- Closes a throttle: it turns the lever back toward idle over a 75 degree travel.
- Torque on the lever: at least 15 N mm at idle, at most 60 N mm wide open.
- Datum: the shaft's axis, and the body's face square to it.
- Anchor: a 0.9 mm hole in that face, 3.2 mm deep, parallel to the axis, at 5.0 across and 3.55 up.
- Inside: a 6 mm collar from 0.35 to 10.7 above the face.
- Lever: its inner face is at 10.7. A tab reaches back toward the body, 4.6 to 6.1 from the axis and 3 wide. At idle it stands 20 degrees below the "across" direction. Its upper edge has a notch 0.8 deep, centred 5.6 above the face.
- An M5 bolt crosses square to the shaft, 6.55 below its axis.
- Petrol vapour, dust, vibration; 200,000 a year.

Between the 6 mm collar and the bolt there is room for a coil of 3.0 to 4.05 mm radius. Stainless spring wire of 0.7 mm, at 7.1 mm mean diameter when wound to idle, fills 3.2 to 3.9 mm. Free, it must be coiled at 7.36 mm with 6.4 coils; the 85 degrees of winding at idle bring it to 7.1 mm and 6.6 coils.

With 6.6 coils the rate is 190,000 × 0.7⁴ / (64 × 7.1 × 6.6) = 15 N mm/rad. Wound 85 degrees at idle, the spring gives 22 N mm; at 160 degrees it gives 42 N mm.

Opening the throttle winds the coil tighter. Its mean diameter shrinks to about 6.9 mm and still clears the collar by 0.09 mm a side. The 0.73 mm pitch leaves room for the added fifth of a coil.

One end turns down into the anchor hole. The other is a hook of 1.3 mm radius that lies round the tab in its notch, so neither end needs a fastener. The anchor leg lies only 0.54 mm above the face, so in a plain hole its 1.3 mm bend would run 0.28 mm into the edge. The body's designer is therefore asked for a 90 degree countersink on the hole, 1.8 mm across; until it is cut, the anchor end does not fit. The countersink widens the mouth by 0.45 mm a side and clears the bend by 0.17 mm at the face. At its foot the gap is only 0.02 mm, but the leg has 0.1 mm of play a side in the hole. A bend sharp enough for the plain hole would need an inside radius under 0.45 mm, and 0.7 mm spring wire wants at least its own diameter. Bending stress wide open is 32 × 42 / (π × 0.7³) = 1,250 MPa before the curvature factor. That is high, so fatigue needs a test.

The model, in FreeCAD:

```python
"""Throttle spring, drawn as fitted at idle: wound up 85 degrees from its free shape.

The origin is on the shaft's axis, 0.7 mm above the body's face; x points across, y up and z toward the lever.
"""

from math import acos, atan2, cos, degrees, hypot, radians, sin, sqrt

import FreeCAD as App
import Part
from FreeCAD import Vector

LEVER_T = 1.5
TAB_TURN = -20
TAB_W = 3
TAB_START = 3.8
TAB_BEND = 0.8
TAB_NOTCH = 0.8
COIL_R = 3.55
COIL_WIRE = 0.7
COIL_PITCH = 0.73
COIL_LEG = 5
ANCHOR_L = 3.5
HOOK_R = 1.3  # also the anchor's bend, which needs a countersink on the body's hole
HOOK_TAIL = 1.2
Z = Vector(0, 0, 1)
TAB_R = TAB_START + TAB_BEND + LEVER_T / 2
HOOK_AT = (TAB_R, TAB_W / 2 - TAB_NOTCH - sqrt((HOOK_R - COIL_WIRE / 2) ** 2 - (LEVER_T / 2) ** 2))
COIL_END = TAB_TURN + degrees(atan2(*HOOK_AT[::-1]) - acos((COIL_R + HOOK_R) / hypot(*HOOK_AT)))
COIL_ANGLE, HOOK_ANGLE = 6 * 360 + (COIL_END - 90) % 360, COIL_END - TAB_TURN + 180
HOOK_LEG = sqrt(hypot(*HOOK_AT) ** 2 - (COIL_R + HOOK_R) ** 2)
COIL_L = COIL_PITCH * COIL_ANGLE / 360


def bent_wire(origin, x_dir, y_dir, points):
    """Line, arc and line through five points given in the plane of x_dir and y_dir."""
    a, b, mid, c, d = [origin + x_dir * x + y_dir * y for x, y in points]
    return [Part.makeLine(a, b), Part.Arc(b, mid, c).toShape(), Part.makeLine(c, d)]


def coil_path():
    """From the end that stands in the body, round the coil, to the hook."""
    helix = Part.makeHelix(COIL_PITCH, COIL_L, COIL_R)
    coil = helix.rotated(Vector(0, 0, 0), Z, 90).Edges[0]
    first, last = coil.FirstParameter, coil.LastParameter
    start, end = coil.tangentAt(first), coil.tangentAt(last)
    bend = HOOK_R * (1 - cos(radians(45)))
    anchor = bent_wire(
        coil.valueAt(first),
        start,
        start.cross(Z).cross(start).normalize(),
        [
            (-COIL_LEG, -ANCHOR_L),
            (-COIL_LEG, -HOOK_R),
            (-COIL_LEG + bend, -bend),
            (-COIL_LEG + HOOK_R, 0),
            (0, 0),
        ],
    )
    half, full = radians(HOOK_ANGLE / 2), radians(HOOK_ANGLE)
    tail_x, tail_y = HOOK_LEG + HOOK_R * sin(full), HOOK_R * (cos(full) - 1)
    hook = bent_wire(
        coil.valueAt(last),
        end,
        Z.cross(end).normalize(),
        [
            (0, 0),
            (HOOK_LEG, 0),
            (HOOK_LEG + HOOK_R * sin(half), HOOK_R * (cos(half) - 1)),
            (tail_x, tail_y),
            (tail_x + HOOK_TAIL * cos(full), tail_y - HOOK_TAIL * sin(full)),
        ],
    )
    return anchor + [coil] + hook


pieces = []
for edge in coil_path():
    first = edge.FirstParameter
    section = Part.makeCircle(COIL_WIRE / 2, edge.valueAt(first), edge.tangentAt(first))
    pieces.append(Part.Wire(edge).makePipeShell([Part.Wire(section)], True, True))

result = pieces[0]
for piece in pieces[1:]:
    result = result.fuse(piece)
result = result.removeSplitter()
Part.show(result)
```
